- Anchors the slotted stay that stops a cabinet door at 120°.
- It joins the rear face of the frame's steel sill. Datum: that face, at the level of the sill's top. The sill is a tube with 3 mm walls and corners rounded to 4 mm, so the flat of the face ends 4 mm below the top.
- The stay slides on a bought shoulder screw with an M6 × 11 thread, standing upright 22 mm behind the face. A 16 mm spacer under the stay sits on the tab at the sill's top level.
- Load: a 50 N push on the open door's free edge pulls the stay with about 265 N, forward and outward at 36° to the sill, 7.5 mm above the datum level.
- The space behind and below is free.
- One per door, two doors; 40 a year.

The screw needs enough thread to stay upright under a side pull. An 8 mm plate gives M6 a grip of 1.3 diameters, and the 11 mm thread passes right through.

Along the sill the pull is 265 × cos 36° = 214 N on a 22 mm lever. Across a root 30 mm wide and 8 mm thick that makes 4 MPa. The forward part, about 156 N acting 11.5 mm above the plate's middle, adds 6 MPa. The sill's rounded corner leaves only the lower 4 mm of the root against flat steel. Even if that half held alone, the two would be 8 and 26 MPa, against a yield of 235 MPa. The tab will outlast the door.

The 30 mm width also carries the 16 mm spacer with 7 mm to spare on each side, and the 36 mm length leaves 11 mm behind the thread.

It is a plain rectangle, laser cut from S235, tapped in a jig and welded to the sill with its top flush. The upper weld fills the groove over the sill's rounded corner.

CAD program (build123d, mm):

```python
"""Stay tab."""

from build123d import *

CAB_Y = 350
TUBE = 30
CAP_T = 8
INNER_Y = CAB_Y - TUBE
STAY_PIN_AT = (200, -298)
STAY_TAB = (30, 36)
X, Y, Z = Vector(1, 0, 0), Vector(0, 1, 0), Vector(0, 0, 1)
STANDING = (Align.CENTER, Align.CENTER, Align.MIN)
CUT = Mode.SUBTRACT


def facing(point, way, along=None):
    """A place at the point, with its z along the way."""
    way = Vector(way)
    return Location(Plane(origin=point, x_dir=along or (Y if abs(way.X) > 0.9 else X), z_dir=way))


def block(x0, x1, y0, y1, z0, z1, mode=Mode.ADD):
    with Locations(((x0 + x1) / 2, (y0 + y1) / 2, (z0 + z1) / 2)):
        Box(abs(x1 - x0), abs(y1 - y0), abs(z1 - z0), mode=mode)


def rods(d, points, way, length, mode=Mode.ADD):
    with Locations(*[facing(p, way) for p in points]):
        Cylinder(d / 2, length, align=STANDING, mode=mode)


def holes(d, points, way, depth):
    rods(d, points, way, depth, CUT)


with BuildPart() as tab:
    block(-STAY_TAB[0] / 2, STAY_TAB[0] / 2, 0, STAY_TAB[1], -CAP_T, 0)
    holes(6, [(0, STAY_PIN_AT[1] + INNER_Y)], -Z, CAP_T)

result = tab.part
```
